Upper body of a pool robot; 50,000 a year, in sun and chlorinated water. Datum: robot's middle, z up from the pool floor, mm.

- It rests on the lower body's flange: z 62, 348.4 × 226.4, corners 20.2.
- A pump unit hangs inside: two Ø56 tubes along x at z 111, with fixing ears at (±57, ±41, 130) and (±103, ±41, 112.5). Its roof is at z 180.
- Ø70 outlets pass through both ends at z 111. Round wells of Ø39, Ø21 and Ø4 pass through the top at (−13, 0), (21, 0) and (21, −19).
- The handle swings on Ø6 pins at x 0, z 146; its inner faces are at y ±93.2. It pulls with 90 N.
- Latches, 132 wide, are fixed from below at (±72, ±106, 66.5).
- A top cover is fixed at (±46.6, ±17.5).
- A filter tray, 342 × 202, lies on the lower body under this one's ribs; its top is at z 64.
- Wheels begin at y ±118. Their axle bosses, 12 mm wide at x ±125, stand out from the lower body to y ±116 and rise to z 62. Little water may leak in.

ASA keeps its strength in the sun. One moulding, drawn upward off its core, makes the whole body; slides form the end holes and the handle's pivots.

The wall is 2.5 mm, domed to z 192 to clear the pump unit's roof. At the edge it steps down to a 1.3 mm skirt that hangs outside the flange with 0.3 to 0.4 mm of play; the draft takes the rest of the 0.5 mm that it has at its lower edge. The shoulder lies on the flange at z 62, which keeps the leak small. For the same reason the holes for the two large wells leave only about 0.3 mm all round, those for the outlets 0.3 to 0.8 mm with their draft, and the small one 0.4 mm.

Each pivot takes 45 N. Raised pads thicken the wall there to at least 3 mm: 45 / (6 × 3) = 2.5 MPa. The holes are 6.4 mm, so the handle swings freely when wet.

Eight 9 mm posts reach down to the pump unit's ears, each with a 12 mm deep pilot hole, and ribs cut to the tubes' radius seat the unit from above.

CAD program (build123d, mm):

```python
"""Shell."""

from bisect import bisect
from functools import cache
from itertools import accumulate
from math import hypot, radians, tan
from build123d import *

SIDES = (1, -1)
CUT, KEEP = Mode.SUBTRACT, Mode.INTERSECT
LEAST_DRAFT = 0.6
PILOT_29, CLEAR_29 = 2.4, 3.2
PILOT_35 = 2.9
AXLE_X = 125
AXLE_Z = 55
RIM = 62
TUB_X = 171
TUB_Y = 101
AXLE_BOSS_R = 6
TRAY_T = 2
TRAY_TOP = RIM + TRAY_T
SHELL_X, SHELL_Y, SHELL_R, SKIRT_Z, SHELL_WALL, SHELL_DRAFT = 176, 115, 22, 56, 2.5, 1.5
DOME = [(66, 188, 122, 22), (68, 176, 117, 24), (71, 158, 111, 30), (75, 141, 107, 37), (87, 132, 103, 41), (104, 131, 98, 43),
        (121, 130, 95, 44), (139, 127, 92, 45), (154, 119, 91, 45), (167, 107, 90, 44), (178, 93, 87, 42), (185, 78, 81, 39),
        (189.5, 61, 72, 35), (192, 46, 61, 30)]
TOP = DOME[-1][0]
ARCH_W, ARCH_TOP, ARCH_R, ARCH_LEAN = 100, 136, 36, 15
FENDER_R = 46
SKIRT_T = 1.3
SHELL_RIBS_Y, FENDER_RIBS_X = (-70, -35, 0, 35, 70), (103, 147)
CLIP_W = 132
CLIP_TOP = 66.5
CLIP_BACK_Y = 111.8
CLIP_SCREW = (72, 106)
CLIP_END_PLAY = 0.6
CLIP_PILOT_L, CLIP_PILOT_POINT = 5.5, 2
COVER_SCREW, COVER_BOSS_Z = (46.6, 17.5), 183
PIVOT_Z = 146
PIVOT_Y = 92.7
FIN_HUB_R = 7.5
FIN_JOURNAL_D = 6
PUMP_Z = 111
NOZZLE_R = 35
TUBE_R = 28
CAGE_X1 = 120
STRAP_X = 57
STRAP_TOP = 19
MOUNT_Y = 41
CAGE_LUG_X = 103
CAGE_LUG_T = 3
KNOB_AT = (-13, 0)
KNOB_WELL_D = 39
PORT_AT = (21, 0)
PORT_D = 21
LENS_AT, LENS_D = (21, -19), 4


def lean(height, angle):
    return height * tan(radians(angle))


def both(x, y):
    """The four mirrored places of a point."""
    return [(i * x, j * y) for i in SIDES for j in SIDES]


def peg(d, start, end, draft=1.0, mode=Mode.ADD, way=(0, 0, 1)):
    """A round feature along an axis, d across at start; it narrows toward end by the draft."""
    way, length = Vector(way), abs(end - start)
    plane = Plane(way * start, z_dir=way * (1 if end > start else -1))
    shape = Solid.make_cone(d / 2, d / 2 - lean(length, draft), length, plane) if draft else Solid.make_cylinder(d / 2, length, plane)
    add(shape, mode=mode)


@cache
def tapered(length, width, r, z0, z1, draft):
    """A block, length x width at z0, that narrows toward z1 by the draft."""
    less = lean(abs(z1 - z0), draft)
    with BuildPart() as block:
        for z, inset in ((z0, 0), (z1, less)):
            with BuildSketch(Plane.XY.offset(z)):
                if r:
                    RectangleRounded(length - 2 * inset, width - 2 * inset, r - inset)
                else:
                    Rectangle(length - 2 * inset, width - 2 * inset)
        loft(ruled=True)
    return block.part


def pad(length, width, r, z0, z1, draft=1.0, mode=Mode.ADD):
    add(tapered(length, width, r, z0, z1, draft), mode=mode)


def outline(points):
    """A polygon at its own coordinates, whichever way round its corners are listed."""
    turning = sum(a[0] * b[1] - b[0] * a[1] for a, b in zip(points, points[1:] + points[:1]))
    return Polygon(*(points if turning > 0 else points[::-1]), align=None)


def mirrored(half):
    """The corners of an outline that is symmetric about its second axis."""
    return half + [(-u, v) for u, v in reversed(half) if u]


X, Y = (1, 0, 0), (0, 1, 0)


@cache
def dome_rows(count=21):
    """The dome's rows with their corners smoothed, at even steps along its profile, each with its slopes."""
    rows = DOME
    for _ in range(4):
        rows = [rows[0], *(tuple(p + (q - p) * t for p, q in zip(a, b)) for a, b in zip(rows, rows[1:]) for t in (0.25, 0.75)), rows[-1]]
    run = [0, *accumulate(hypot(b[0] - a[0], b[1] - a[1]) for a, b in zip(rows, rows[1:]))]
    even = []
    for k in range(count):
        s = run[-1] * k / (count - 1)
        i = min(bisect(run, s), len(rows) - 1)
        step = [q - p for p, q in zip(rows[i - 1], rows[i])]
        even.append(([p + d * (s - run[i - 1]) / (run[i] - run[i - 1]) for p, d in zip(rows[i - 1], step)], step))
    return even


@cache
def dome(out=0.0):
    """The dome, or the surface that lies so far outside it."""
    with BuildPart() as body:
        for (z, a, b, r), (dz, da, db, _) in dome_rows():
            up, grow_a = -out * da / hypot(dz, da), out * dz / hypot(dz, da)
            grow_b = (out * hypot(dz, db) + up * db) / dz
            with BuildSketch(Plane.XY.offset(z + (out if z > TOP - 0.01 else up))):
                RectangleRounded(2 * (a + grow_a), 2 * (b + grow_b), r + (grow_a + grow_b) / 2)
        loft()
    return body.part


@cache
def shell_body(inset=0.0):
    """Dome, wheel arches and side arches inside the drafted skirt, or the room inset behind them."""
    r, arch_y = FENDER_R - inset, SHELL_Y - 1.2 - inset
    with BuildPart() as fender:
        with BuildSketch():
            with BuildLine():
                Polyline((r - 34, 66), (0, 66), (0, SHELL_Y + 2), (r - 7, SHELL_Y + 2))
                ThreePointArc((r - 7, SHELL_Y + 2), (r - 1.7, SHELL_Y - 3), (r, SHELL_Y - 10))
                TangentArc((r, SHELL_Y - 10), (r - 34, 66), tangent=(0, -1))
            make_face()
        revolve(axis=Axis.Y)
    with BuildPart() as arch:
        with BuildSketch(Plane.XZ) as front:
            outline(mirrored([(ARCH_W / 2 + 2 - inset, SKIRT_Z), (ARCH_W / 2 - 3 - inset, ARCH_TOP - inset)]))
            fillet(front.vertices().group_by(Axis.Y)[-1], ARCH_R - inset)
        extrude(amount=SHELL_X, both=True)
        with BuildSketch(Plane.YZ):
            outline(mirrored([(arch_y, SKIRT_Z), (arch_y, CLIP_TOP + 2), (arch_y - lean(TOP - CLIP_TOP - 2, ARCH_LEAN), TOP)]))
        extrude(amount=SHELL_X, both=True, mode=KEEP)
    with BuildPart() as body:
        add(dome(-inset))
        pad(2 * SHELL_X + 10, 2 * SHELL_Y + 4, 0, SKIRT_Z - 5, DOME[0][0] + 0.5 - inset, 0)
        add(arch.part)
        with Locations(*[Location((i * AXLE_X, 0, AXLE_Z), (0, 0, turn)) for i in SIDES for turn in (0, 180)]):
            add(fender.part)
        pad(2 * (SHELL_X - inset), 2 * (SHELL_Y - inset), SHELL_R - inset, SKIRT_Z, TOP + 5, SHELL_DRAFT, KEEP)
    return body.part


TOP_HOLES = [(KNOB_AT, KNOB_WELL_D + 0.1), (PORT_AT, PORT_D + 0.1), (LENS_AT, LENS_D + 0.6)]


def top_openings(under):
    """Adds the cutters for the knob's well, the charge port and the lens, with a lead-in from that face."""
    for at, d in TOP_HOLES:
        with Locations(at):
            peg(d, TOP - 5, TOP + 5, 0)
            peg(d + 2, under - 0.2, under + 1.2, 40)


MOUNTS = [(both(STRAP_X, MOUNT_Y), PUMP_Z + STRAP_TOP), (both(CAGE_LUG_X, MOUNT_Y), PUMP_Z + CAGE_LUG_T / 2)]
MOUNT_GRIP, NOZZLE_HOLE, NOZZLE_HOLE_X = 12, 2 * NOZZLE_R + 0.1, 146


def skirt_notches():
    """Adds the cutters for the side clips and the axle bosses."""
    with Locations(*[(0, s * (CLIP_BACK_Y + 4)) for s in SIDES]):
        pad(CLIP_W + 2 * CLIP_END_PLAY, 10, 0, SKIRT_Z, CLIP_TOP)
    with Locations(*both(AXLE_X, SHELL_Y)):
        pad(2 * AXLE_BOSS_R + 7, 14, 0, SKIRT_Z, RIM + 0.1, 25)


def nozzle_hole(side):
    with Locations((0, 0, PUMP_Z)):
        peg(NOZZLE_HOLE, side * (CAGE_X1 - 5), side * NOZZLE_HOLE_X, -LEAST_DRAFT, way=X)


over = TOP + 2
with BuildPart() as saddle:
    pad(1.8, 2 * MOUNT_Y - 6, 0, PUMP_Z + STRAP_TOP + 2, over, -LEAST_DRAFT)
    with Locations((0, 0, PUMP_Z)):
        peg(2 * TUBE_R, -5, 5, 0, CUT, X)
with BuildPart() as room:
    add(shell_body(SHELL_WALL))
    # Posts and saddles for the pump unit, cups for the cover, bosses for the clips, ribs that bear on tray and tub
    with BuildPart(mode=CUT):
        for places, z in MOUNTS:
            with Locations(*places):
                peg(9, z, over, -LEAST_DRAFT)
        with Locations(*[(s * STRAP_X, 0) for s in SIDES]):
            add(saddle.part)
        with Locations(*both(*COVER_SCREW)):
            peg(11.4, COVER_BOSS_Z - SHELL_WALL, over, -2)
        with Locations(*both(*CLIP_SCREW)):
            peg(6.2, CLIP_TOP, PUMP_Z, -1)
        with Locations(*[(s * (TUB_X - 1), y) for s in SIDES for y in SHELL_RIBS_Y]):
            pad(20, 1.5, 0, TRAY_TOP, TRAY_TOP + 15, -1)
        with Locations(*[place for x in FENDER_RIBS_X for place in both(x, TUB_Y + 10)]):
            pad(1.3, 16, 0, RIM, PUMP_Z, -LEAST_DRAFT)
with BuildPart() as shell:
    add(shell_body())
    # Pads round the fin's pivots
    with BuildPart():
        with BuildSketch(Plane.XZ):
            with Locations((0, PIVOT_Z)):
                Circle(FIN_HUB_R - 0.5)
                outline(mirrored([(FIN_HUB_R, -13), (FIN_HUB_R - 0.52, 0.3)]))
        extrude(amount=SHELL_Y, both=True)
        pad(30, 2 * PIVOT_Y + 0.2, 0, PIVOT_Z - 13, PIVOT_Z + 10, LEAST_DRAFT, KEEP)
    add(room.part, mode=CUT)
    pad(2 * (SHELL_X - SKIRT_T), 2 * (SHELL_Y - SKIRT_T), SHELL_R - SKIRT_T, SKIRT_Z, RIM, SHELL_DRAFT, CUT)
    with BuildPart(mode=CUT):
        with Locations((0, 0, PIVOT_Z)):
            peg(FIN_JOURNAL_D + 0.4, -SHELL_Y, SHELL_Y, 0, way=Y)
        for s in SIDES:
            nozzle_hole(s)
        skirt_notches()
        for places, z in MOUNTS:
            with Locations(*places):
                peg(5, z + MOUNT_GRIP, over, -LEAST_DRAFT)
                peg(PILOT_35, z, z + MOUNT_GRIP, LEAST_DRAFT)
        with Locations(*both(*COVER_SCREW)):
            peg(7.2, COVER_BOSS_Z, over, -2)
            peg(CLEAR_29, COVER_BOSS_Z - 3, COVER_BOSS_Z, 0)
        # The clip screws' pilots are pointed like the screws, so that the dome keeps its skin over them
        with Locations(*[(*at, CLIP_TOP + CLIP_PILOT_L) for at in both(*CLIP_SCREW)]):
            peg(PILOT_29, -CLIP_PILOT_L, 0, LEAST_DRAFT)
            peg(PILOT_29 - 2 * lean(CLIP_PILOT_L, LEAST_DRAFT), 0, CLIP_PILOT_POINT, 20)
        top_openings(TOP - SHELL_WALL)

result = shell.part
```
